Two such blades form a 155 mm rotor that turns counter-clockwise seen from above, on a drone with four rotors; 120,000 are needed a year. Each swings freely about a shoulder screw 6.1 mm from the rotor's axis, with a 2.6 mm shank 3.3 mm long and a head 3.9 mm across and 1.3 mm high, and the other blade's screw stands 12.2 mm away. The rotor lifts 1.3 N at about 8,000 rpm and up to 3.5 N at 13,000 rpm, and when folded the blade must pass over the flat top of the motor, on which the screw's shank stands.

At 13,000 rpm the blade's own mass is the main load: 1.1 g at 37 mm from the axis pulls with 75 N. Just outside the root the section is about 4.8 mm², so the pull makes 16 MPa there, and lift adds bending. PA6-GF30, injection moulded, has the strength and stays stiff when thin.

The root is 6 mm across, which leaves both roots 6.2 mm apart, and 4.6 mm high. Its 2.75 mm hole and sunk seat leave the screw a little play, so the blade swings freely and the head lies flush.

The chord grows to 14.4 mm near the middle, or 13.6 mm seen from above, and falls to 4.6 mm at the tip. The pitch angle drops from about 19° at 38 mm radius to 9° at the tip, as the speed rises. The foil keeps 0.85 mm of thickness so that the mould fills, and thins to 0.3 mm only at its edges. All of it stays above the motor's top.

CAD program (CadQuery, mm):

```python
"""Blade CCW."""

from math import radians, tan
import cadquery as cq

DRAFT = 1.0
PIN_PLAY = 0.15  # of a steel pin in a moulded hole
ROOT_D = 6
ROOT_HIGH = 4.6
BLADE = [(1.9, 1.7, 3.3, 1.9, 1.3, 1.7), (7, 3, 3.8, 2.9, 1, 1.7), (13, 4.5, 4.3, 3.9, 0.7, 1.6), (22, 6.1, 4.9, 5.5, 0.4, 1.5), (32, 7, 5.4, 6.6, 0.6, 1.3),
         (42, 6.9, 5.7, 6.7, 1.5, 1.15), (52, 5.8, 5.9, 5.6, 2.9, 1.05), (62, 4.1, 5.9, 4, 4.2, 0.95), (71.5, 2, 5.7, 2.5, 5, 0.9)]
BLADE_EDGE, BLADE_WALL, BLADE_NOSE, BLADE_TAPER = 0.3, 0.85, 0.7, 0.8  # the foil keeps the least wall that fills, and runs out only close to its edges
BLADE_SCREW_HEAD_D, BLADE_SCREW_HEAD, BLADE_SCREW_D = 3.9, 1.3, 2.6


def slope(angle):
    return tan(radians(angle))


def post(d, z0, z1, draft=DRAFT):
    """A round boss or cored hole: d across at z0, narrowing toward z1."""
    high = abs(z1 - z0)
    cone = cq.Solid.makeCone(d / 2, d / 2 - high * slope(draft), high, cq.Vector(0, 0, z0), cq.Vector(0, 0, z1 - z0))
    return cq.Workplane(obj=cone)


def airfoil(y, lead, lead_z, trail, trail_z, thick):
    """The upper and lower line of a blade's section, from the leading edge (toward -X) to the trailing edge."""
    chord = lead + trail
    nose, tail, camber = min(BLADE_NOSE / chord, 0.13), min(BLADE_TAPER / chord, 0.25), 0.035 * chord
    stations = ((0, BLADE_EDGE), (nose, max(0.72 * thick, BLADE_WALL)), (0.3, thick), (0.6, 0.7 * thick + 0.3 * BLADE_WALL), (1 - tail, BLADE_WALL), (1, BLADE_EDGE))
    line = lambda s: [cq.Vector(-lead + chord * t, y, lead_z + (trail_z - lead_z) * t + 4 * camber * t * (1 - t) + s * high / 2) for t, high in stations]
    return line(1), line(-1)


def make_blade():
    """The blade that turns counter-clockwise, seen from above. The origin is its pivot, on the motor's top; with the blade spread, the rotor's axis stands at y = -6.1."""
    sections = []
    for row in BLADE:
        upper, lower = airfoil(*row)
        sections.append(cq.Wire.assembleEdges([
            cq.Edge.makeSpline(upper),
            cq.Edge.makeLine(upper[-1], lower[-1]),
            cq.Edge.makeSpline(lower[::-1]),
            cq.Edge.makeLine(lower[0], upper[0]),
        ]))
    root = post(ROOT_D, 0.05, ROOT_HIGH, 0.7).edges(">Z").chamfer(0.3)
    screw_head = post(BLADE_SCREW_HEAD_D + 0.3, ROOT_HIGH, ROOT_HIGH - BLADE_SCREW_HEAD - 0.1)
    screw = cq.Workplane("XY").circle((BLADE_SCREW_D + PIN_PLAY) / 2).extrude(ROOT_HIGH)
    return cq.Workplane(obj=cq.Solid.makeLoft(sections)).union(root).cut(screw_head).cut(screw)


result = make_blade()
```
